- Keeps a spring damper's upper eye at its distance from the frame of a field vehicle.
- Datum: the outer face of the frame plate. The eye's steel sleeve (10 mm bore, 14 mm outside) begins 24 mm from it.
- A cross rod passes through. It is 13.9 mm thick for the first 18 mm, then 10 mm.
- A nut beyond the eye clamps sleeve, spacer and plate together. The rod itself carries the damper's load of about 1600 N.
- Room: the damper's body, 32 mm across, begins 16 mm from the eye's centre. It overlaps the spacer's outer 4 mm and swings round the eye.
- Outdoors, wet; 100 a year.

Only the clamping force passes through this piece, so 6061 is strong enough, and turning from bar suits a plain ring. It is 24 mm long with faced ends.

The bore has two steps. A 14.2 mm counterbore runs 19 mm deep, 1 mm further than the rod's thick part, so the nut clamps the spacer against the plate and never against the rod's shoulder. The rest is 10.2 mm, which leaves an end face for the 14 mm sleeve to press on.

The outside is 30 mm. That gives a wide foot on the plate and a wall of 7.9 mm round the counterbore, and it passes the swinging damper body with 1 mm to spare. The outer edges have 0.5 mm chamfers, and the part is anodised.

CAD program (build123d, mm):

```python
"""Shock spacer."""

from collections import namedtuple
from build123d import *

ARM_X = 112
FRAME_X, FRAME_T = 70, 6
SLEEVE_W = 24
ROD_SEAT = 14
ROD_SEAT_L = 24
PITCH = {3: 0.5, 4: 0.7, 5: 0.8, 6: 1, 8: 1.25, 10: 1.5, 12: 1.75, 20: 1.5}
CORE = {3: 2.5, 4: 3.3, 5: 4.2, 6: 5, 8: 6.8, 10: 8.5, 12: 10.2, 20: 18.5}
Z = (0, 0, 1)
EYE_IN = ARM_X - SLEEVE_W / 2


def outline(points, plane=Plane.XY):
    """A sketch through points (a, b), or (a, b, radius) for a round corner."""
    with BuildSketch() as sketch:
        Polygon(*[p[:2] for p in points], align=None)
        for p in points:
            if len(p) > 2:
                fillet(sketch.vertices().sort_by_distance((p[0], p[1], 0))[0], p[2])
    face = sketch.face()
    return plane * (face if face.normal_at().Z > 0 else -face)


def section(points):
    """Half the section of a round piece, as (radius, z)."""
    return outline(points, Plane.XZ)


Drilled = namedtuple("Drilled", "at way d depth tap blind sink ream", defaults=(False, False, 0, False))


def drill_depth(hole):
    return hole.depth + (2 * PITCH[hole.d] if hole.tap else 1 if hole.ream else 0) * hole.blind


def drill(holes):
    cutters = []
    for hole in holes:
        r, deep = hole.d / 2, drill_depth(hole)
        core = CORE[hole.d] / 2 if hole.tap else r
        points = [(0, 0), *([(hole.sink / 2, 0), (r, hole.sink / 2 - r)] if hole.sink else [(r, 0)])]
        points += [(r, hole.depth), (core, hole.depth), (core, deep)] if hole.tap and hole.blind else [(r, deep)]
        points.append((0, deep + 0.6 * core * hole.blind))
        cutters.append(Plane(hole.at, z_dir=hole.way) * Solid.revolve(Face(Wire.make_polygon([(a, 0, b) for a, b in points])), 360, Axis.Z))
    add(cutters, mode=Mode.SUBTRACT)


SHAFT_STEP = FRAME_X + FRAME_T
ROD_STEP = FRAME_X + ROD_SEAT_L


def spacer_section(bore, outside, length):
    r, o = bore / 2, outside / 2
    return [(r, 0), (o - 0.5, 0), (o, 0.5), (o, length - 0.5), (o - 0.5, length), (r, length)]


SHOCK_SPACER = spacer_section(10.2, 30, EYE_IN - SHAFT_STEP)
SHOCK_SPACER_BORE = Drilled((0, 0, 0), Z, ROD_SEAT + 0.2, ROD_STEP + 1 - SHAFT_STEP, blind=True)  # clears the rod's seat
points = SHOCK_SPACER
holes = [SHOCK_SPACER_BORE]

with BuildPart() as part:
    revolve(section(points), Axis.Z)
    if holes:
        drill(holes)

result = part.part
```
